A chip conveyor stands in a coolant pan and is bolted to it along both walls. This part gives the bolts on the left wall something to hold.

Measure y from the front edge of the pan's rim, along the wall.
- The wall is 3 mm steel, with a butt seam, ground flush, at y 1,405.
- Two lugs, 8 mm thick, lie with their undersides 44 mm below the rim. Their M6 bolts stand 17 mm from the wall's inner face, at y 1,455 and 2,845, and can't be held from below.
- The front wall leans: its inner face is at y 11 at lug level and y 16 another 30 mm down.
- Keep the wall free from y 2,940 on, for a screen.
- The conveyor's side is 56 mm from the wall; coolant must pass between.
- When the machine is lifted, the empty pan hangs from the bolts: up to 600 N each.
- Wet with coolant. 200 a year.

The bolts need a level seat on a thin wall, with a captive thread under it. An angle does both: one leg is welded flat to the wall, the other is the seat. I take S235 angle 30 × 30 × 3, sawn to 2,878 mm. It starts just clear of the leaning front wall, ends before the screen, and runs across the pan's seam in one piece.

The 30 mm leg leaves 26 mm of the 56 mm gap open for coolant. Two 8 mm holes, 17 mm from the heel, locate M6 weld nuts from below. A nut 11 mm across flats then clears both the upright leg and the free edge by over 6 mm.

At 600 N the lever to the upright leg is 14 mm. If 50 mm of length takes it, the stress is 8,400 / 75 = 112 MPa, about half of yield.

The model, in build123d:

```python
"""Left ledge. Origin on top of the heel, at the front end: 17 mm behind the front edge of the pan's rim and 44 mm below the rim.
LEDGE_START, LEDGE_END and ANCHOR_YS count from a point 155 mm behind that front edge."""

import math
from build123d import *

T = 3  # the pan's wall and the angle
TAP_M6 = 6
PAN_W = 690
PAN_HALF = PAN_W / 2
LEDGE = 30
LEDGE_START = -138
LEDGE_END = 2740
ANCHOR_YS = (1300, 2690)
ANCHOR_X = 325
LEDGE_L, LEDGE_HOLE_X, LEDGE_HOLE_YS = LEDGE_END - LEDGE_START, PAN_HALF - T - ANCHOR_X, [y - LEDGE_START for y in ANCHOR_YS]
WELD_NUT = {6: (8, 11, 5), 8: (10.5, 14, 6.5)}


def outline(corners):
    """A face through corners (u, v) or (u, v, radius)."""
    points, ends, edges = [Vector(*c[:2]) for c in corners], [], []
    for k, corner in enumerate(corners):
        p, r = points[k], corner[2] if len(corner) > 2 else 0
        back, on = (points[k - 1] - p).normalized(), (points[(k + 1) % len(points)] - p).normalized()
        half = math.radians(back.get_angle(on)) / 2
        ends.append((p + back * r / math.tan(half), p + on * r / math.tan(half)))
        if r:
            edges.append(Edge.make_three_point_arc(ends[-1][0], p + (back + on).normalized() * (r / math.sin(half) - r), ends[-1][1]))
    edges += [Edge.make_line(a[1], b[0]) for a, b in zip(ends, ends[1:] + ends[:1]) if (a[1] - b[0]).length > 1e-6]
    face = Face(Wire(edges))
    return face if face.normal_at().Z > 0 else -face


def angle_section(leg):
    """Heel at the origin, one leg along +u and one down."""
    return outline([(0, 0), (0, -leg), (T, -leg), (T, -T), (leg, -T), (leg, 0)])


side = -1

with BuildPart() as ledge:
    with BuildSketch(Plane((0, 0, 0), (-side, 0, 0), (0, side, 0))):
        add(angle_section(LEDGE))
    extrude(amount=LEDGE_L, dir=(0, 1, 0))
    with Locations([(-side * LEDGE_HOLE_X, y) for y in LEDGE_HOLE_YS]):
        Hole(WELD_NUT[TAP_M6][0] / 2)

result = ledge.part
```
